Design the charging contact on the back of a robot that backs up to a wall charger. Two of them sit one above the other on a moulded block.

- Datum: the middle of a raised rib on the block, 74 × 4 mm, on whose top the contact lies.
- Two slots pass through the block, 39.6 mm to either side of the datum. Each is 1.2 mm wide and 8.4 mm high. The block's inner face lies 3.7 mm behind the rib's top. The contact is glued to the rib.
- The charger's sprung contact touches anywhere up to 30 mm to either side.
- The second contact's middle is 16 mm away; keep at least 6 mm of air between them.
- 5 A at 29.4 V, several dockings a day, indoors.
- The wire comes with a standard 6.3 × 0.8 mm push-on receptacle, fitted from inside.
- 4,000 a year.

One strip can be both the touching face and the terminal, which saves a joint. I cut it from 0.8 mm brass, the thickness the receptacle wants, and bend both ends back into a staple 80 mm long. Brass conducts well and takes the bends; nickel plating keeps the face from tarnishing.

The face is 8 mm high, so 8 mm of air remains to the next bar. It stays flat to 38 mm on either side, beyond the 30 mm that docking may miss by.

The legs go through the slots with 0.4 mm of play and reach 18 mm behind the rib's top. Their last 8 mm narrow to 6.3 mm and form the push-on tabs, clear of the block's inner face. Either leg can take the wire. Only the glue on the rib keeps the bar from sliding out of its slots, and a push on one leg peels it, so the face must be held from outside while the receptacle goes on. At the tab, 5 A through 5 mm² is 1 A/mm².

Each tab has a 1.8 mm hole for the receptacle's catch, 4.5 mm from its end, and a tip bevelled by 0.7 mm at the corners and 0.2 mm on both faces. On a plain, square-ended tab the receptacle would start hard, and only friction would keep it on. Beside the hole 3.6 mm² remain, which carry 1.4 A/mm².

The part in build123d (millimetres):

```python
"""Contact bar, drawn from the middle of the rib's top: z points out of the block to the charger, and y is up."""

from build123d import *

LEFT, RIGHT = 1, -1
SIDES = (LEFT, RIGHT)
CONTACT = (80, 8, 18)
CONTACT_T = 0.8


def folded(plane, points, thickness, width):
    """A strip along a centre line, bent to an inside radius of one thickness."""
    with BuildPart() as strip:
        with BuildSketch(plane):
            with BuildLine():
                FilletPolyline(*points, radius=1.5 * thickness)
            trace(line_width=thickness)
        extrude(amount=width / 2, both=True)
    return strip.part


x = (CONTACT[0] - CONTACT_T) / 2
with BuildPart() as bar:
    add(folded(Plane.XZ, [(-x, -CONTACT[2]), (-x, CONTACT_T / 2), (x, CONTACT_T / 2), (x, -CONTACT[2])], CONTACT_T, CONTACT[1]))
    with Locations(*[(0, side * (6.3 + 2) / 2, -CONTACT[2]) for side in SIDES]):  # the legs end in 6.3 x 0.8 push-on tabs
        Box(2 * CONTACT[0], 2, 16, mode=Mode.SUBTRACT)
    chamfer(bar.edges().group_by(Axis.Z)[0].filter_by(Axis.X), 0.7)  # the tips' corners
    chamfer(bar.edges().group_by(Axis.Z)[0].filter_by(Axis.Y), 0.2)  # and both their faces lead the receptacle on
    with Locations(Location((0, 0, 4.5 - CONTACT[2]), (0, 90, 0))):  # holes for the receptacle's catch
        Cylinder(1.8 / 2, 2 * CONTACT[0], mode=Mode.SUBTRACT)

result = bar.part
```
